- Purpose: one of two legs that carry the grab rail in front of a standing driver.
- Datum: the rail's axis for lengths, the deck's top for heights.
- The rail is a 40 × 40 mm steel tube, 207 mm above the deck, and its end is welded to the leg's side.
- The deck is 6 mm steel. Two M8 × 20 screws come up through it, 136 and 177 mm behind the rail.
- A removable cover under the rail lifts before it slides forwards: up to 60 mm behind the rail, stay at least 40 mm above the deck.
- The steering tiller sweeps overhead: from 67 mm behind the rail, stay below 170 mm.
- A driver thrown against the rail pushes with 900 N, forwards or sideways, and forwards perhaps all on one leg.
- 300 legs a year.

The rail hangs ahead of its foot, over a cover that must come out, so the leg slants forward and dips at the back for the tiller. Such a shape is quickest cut from one plate: S235, 40 mm thick, plasma cut, about 5.4 kg. A hollow leg would be lighter but needs several cuts and long welds.

Both screws lie in one line, so a sideways push tips the leg over half its thickness. With 450 N per leg, 207 mm up, each screw takes 2.3 kN at 40 mm thickness; a 12 mm plate would make it 7.8 kN. A forward push of 900 N on one leg pulls the rear screw with 3.2 kN, over a foot 69 mm long. The threads are blind, tapped into the foot's edge.

At the top the plate stands at least 2 mm proud of the tube all round, which gives the weld a ledge.

CAD program (CadQuery, mm):

```python
"""Rail leg.

Heights and lengths are the tractor's: z points up from the ground and y backward.
The rail's axis lies at y = -56, z = 1165, and the deck's top at z = 958; x = 0 is the middle of the plate.
"""

import math
import cadquery as cq

PITCH = {3: 0.5, 4: 0.7, 5: 0.8, 6: 1, 8: 1.25, 10: 1.5, 12: 1.75, 16: 2}


def tan(degrees):
    return math.tan(math.radians(degrees))


DECK_T = 6
DECK_TOP = 958
LEG_T = 40
RAIL_LEG = [(-78, 1187, 4), (-34, 1187, 8), (8, 1110, 80), (125, 1048, 50), (135, DECK_TOP), (66, DECK_TOP), (62, 992, 40), (-78, 1143, 10)]  # the tiller on its lower stop passes 25 mm above it
RAIL_SCREW_M = 8
RAIL_SCREW_LENGTH = 20
RAIL_SCREWS = [(0, y, DECK_TOP - DECK_T) for y in (80, 121)]  # each place lies under a head


def tap(m, length, grip):
    """A blind tapped hole, upward from a head at z = 0, with the tap drill's run-on and point."""
    thread, core = length + 2 * PITCH[m], tap_drill(m)
    floor = thread + 2 * PITCH[m]
    return (
        cq.Workplane("XZ")
        .polyline([
            (0, grip),
            (m / 2, grip),
            (m / 2, thread),
            (core / 2, thread),
            (core / 2, floor),
            (0, floor + core / 2 / tan(59)),
        ])
        .close()
        .revolve(360, (0, 0), (0, 1))
    )


def tap_drill(m):
    return round(m - PITCH[m] + 0.01, 1)


part = (
    cq.Workplane("YZ")
    .polyline([p[:2] for p in RAIL_LEG])
    .close()
    .extrude(LEG_T / 2, both=True)
)
for y, z, *radius in RAIL_LEG:
    if radius:
        part = part.edges("|X").edges(cq.selectors.NearestToPointSelector((0, y, z))).fillet(radius[0])

hole = tap(RAIL_SCREW_M, RAIL_SCREW_LENGTH, DECK_T)
for place in RAIL_SCREWS:
    part = part.cut(hole.translate(place))

result = part
```
